Tools bolt to this piece at the end of a robot arm: its front is an ISO 9409-1-50-4-M6 face, 50 mm ahead of the joint face behind it, and it bears 10 kg and up to 50 Nm about any axis. At the joint face it sits on a 63.92 mm spigot 3 mm high with a 3 mm dowel at 45° on a 72 mm circle, and is held by M4 screws into eight threads on that circle, 15° either side of each quadrant, which begin 5.5 mm behind the face; a light ring of 90 mm outside and 78.2 mm inside diameter needs a seat 1.5 mm ahead of the face. It also houses a 56 mm round circuit board with three M2.5 screws at 25°, 160° and 295° on a 47 mm circle, which must shed its heat, and two M8 × 1 panel sockets 90° apart with 11 mm hexagons; floor-cleaning splashes reach it, and 600 a year are wanted.

Nearly every surface is round, so I turn it from 6061 bar, which is light at the end of the arm, carries heat and anodises well. Flats and holes are milled and drilled afterwards.

The body is 88 mm across, with a 60 mm bore from behind for the board. That leaves a 15 mm floor under the tool face. The M6 threads are 10 mm deep and their drill runs 3 mm further, so 2 mm stays closed and no water gets in. The board is screwed down on a 0.5 mm silicone pad, which insulates it from the floor and passes its heat on.

The eight M4 screws stand in the wall outside the bore. Counterbores 8.5 mm deep sink their heads below the front and leave a 40 mm grip, so a 45 mm screw reaches 5 mm into its thread. Two flats, 40 mm from the axis, give the sockets' hexagons a seat and leave a 10 mm wall for their threads. The front edge is rounded to 3 mm for hands, but the flats cut 4 mm deep and take the rounding away. Each would leave a sharp corner at the front, and another on the outer edge of the step where it ends, 24 mm further back, so all four corners have a 0.5 mm chamfer.

The model, in CadQuery:

```python
"""Tool flange. z = 0 is the joint face and z points back into the arm, so the tool face is at z = -50; angles run anticlockwise as seen from behind."""

import math
import cadquery as cq

LEAD_IN = 0.4
PITCH = {2.5: 0.45, 6: 1}
CLEARANCE = {4: 4.5}
TOOL_FACE = -50
FLANGE_D, FLANGE_EDGE, REGISTER_D, REGISTER_H, RECESS_D, RECESS_H, TOOL_PCD = 88, 3, 63, 7, 31.5, 6, 50
FLANGE_BORE, FLANGE_FLOOR, FLANGE_GRIP = 60, -35, 34.5
FLAT_AT, FLAT_H, M8_Z, M8_ANGLES = 40, 24, -29, (135, 225)
FLAT_EDGE = 0.5  # chamfer for hands, where a flat takes the front's rounding away and on the outer edge of its step
TOOL_EDGE = 0.8
TOOL_PIN_D = 6
TOOL_PIN_L = 12
TOOL_PIN_ANGLE = 225
LIGHT_LIP = 1.5
LIGHT_SEAT = 78
TOOL_BOARD_PCD = 47
DOWEL_D = 3
DOWEL_TIGHT = 0.02
PILOT_H = 3
PILOT_D = 64
OUTPUT_PCD = 72
FRONT = TOOL_FACE + REGISTER_H


def circle(pcd, angles):
    """Places on a pitch circle."""
    return [(pcd / 2 * math.cos(math.radians(a)), pcd / 2 * math.sin(math.radians(a))) for a in angles]


def drill(places, z, d, depth):
    """Like holes from height z; a negative depth runs towards the tool face."""
    return cq.Workplane("XY", origin=(0, 0, z)).pushPoints(places).circle(d / 2).extrude(depth)


def tap(places, z, d, depth):
    """Blind tapped holes, with the tap drill's run-out under the thread."""
    run_out = math.copysign(3 * PITCH[d], depth)
    return drill(places, z, d, depth).union(drill(places, z, d - PITCH[d], depth + run_out))


def flange_body():
    """The turned piece."""
    recess, register, pilot, rim = RECESS_D / 2, REGISTER_D / 2, PILOT_D / 2, FLANGE_D / 2
    return (
        cq.Workplane("XZ")
        .moveTo(0, TOOL_FACE + RECESS_H)
        .lineTo(recess, TOOL_FACE + RECESS_H)
        .lineTo(recess, TOOL_FACE + TOOL_EDGE)
        .lineTo(recess + TOOL_EDGE, TOOL_FACE)
        .lineTo(register - TOOL_EDGE, TOOL_FACE)
        .lineTo(register, TOOL_FACE + TOOL_EDGE)
        .lineTo(register, FRONT)
        .lineTo(rim - FLANGE_EDGE, FRONT)
        .tangentArcPoint((rim, FRONT + FLANGE_EDGE), relative=False)
        .lineTo(rim, -LIGHT_LIP)
        .lineTo(LIGHT_SEAT / 2, -LIGHT_LIP)
        .lineTo(LIGHT_SEAT / 2, 0)
        .lineTo(pilot + LEAD_IN, 0)
        .lineTo(pilot, -LEAD_IN)
        .lineTo(pilot, -PILOT_H - 1)
        .lineTo(FLANGE_BORE / 2, -PILOT_H - 1)
        .lineTo(FLANGE_BORE / 2, FLANGE_FLOOR)
        .lineTo(0, FLANGE_FLOOR)
        .close()
        .revolve(360, (0, 0, 0), (0, 1, 0))
    )


def flat_room():
    """What is cut away for a flat at angle 0, with the chamfers at the front and on the outer edge of the step."""
    r, step = FLANGE_D / 2 - FLAT_EDGE, FRONT + FLAT_H
    cone = cq.Solid.makeCone(r, r + 2, 2, pnt=cq.Vector(0, 0, step))
    return (
        cq.Workplane("XZ")
        .polyline([
            (FLAT_AT - FLAT_EDGE - 1, FRONT - 1),
            (FLAT_AT + 10, FRONT - 1),
            (FLAT_AT + 10, step + 1),
            (FLAT_AT, step + 1),
            (FLAT_AT, FRONT + FLAT_EDGE),
        ])
        .close()
        .extrude(25, both=True)
        .cut(cq.Workplane(obj=cone))
    )


def m8_socket():
    """The tapped hole through the wall behind a flat at angle 0."""
    start = FLANGE_BORE / 2 - 0.5
    return cq.Workplane("YZ", origin=(start, 0, M8_Z)).circle(8 / 2).extrude(FLAT_AT - start)


def make_tool_flange():
    flange = flange_body()
    for a in M8_ANGLES:
        flange = flange.cut(flat_room().rotate((0, 0, 0), (0, 0, 1), a))
        flange = flange.cut(m8_socket().rotate((0, 0, 0), (0, 0, 1), a))

    output_screws = circle(OUTPUT_PCD, [a + b for a in (0, 90, 180, 270) for b in (-15, 15)])
    return (
        flange
        .cut(tap(circle(TOOL_PCD, (0, 90, 180, 270)), TOOL_FACE, 6, 10))
        .cut(drill(circle(TOOL_PCD, [TOOL_PIN_ANGLE]), TOOL_FACE, TOOL_PIN_D, TOOL_PIN_L / 2 + 1))
        .cut(drill(output_screws, FRONT, 8, -FLANGE_GRIP - FRONT))
        .cut(drill(output_screws, -FLANGE_GRIP, CLEARANCE[4], FLANGE_GRIP))
        .cut(drill(circle(OUTPUT_PCD, [45]), 0, DOWEL_D - DOWEL_TIGHT, -4))
        .cut(tap(circle(TOOL_BOARD_PCD, (25, 160, 295)), FLANGE_FLOOR, 2.5, -5))
    )


result = make_tool_flange()
```
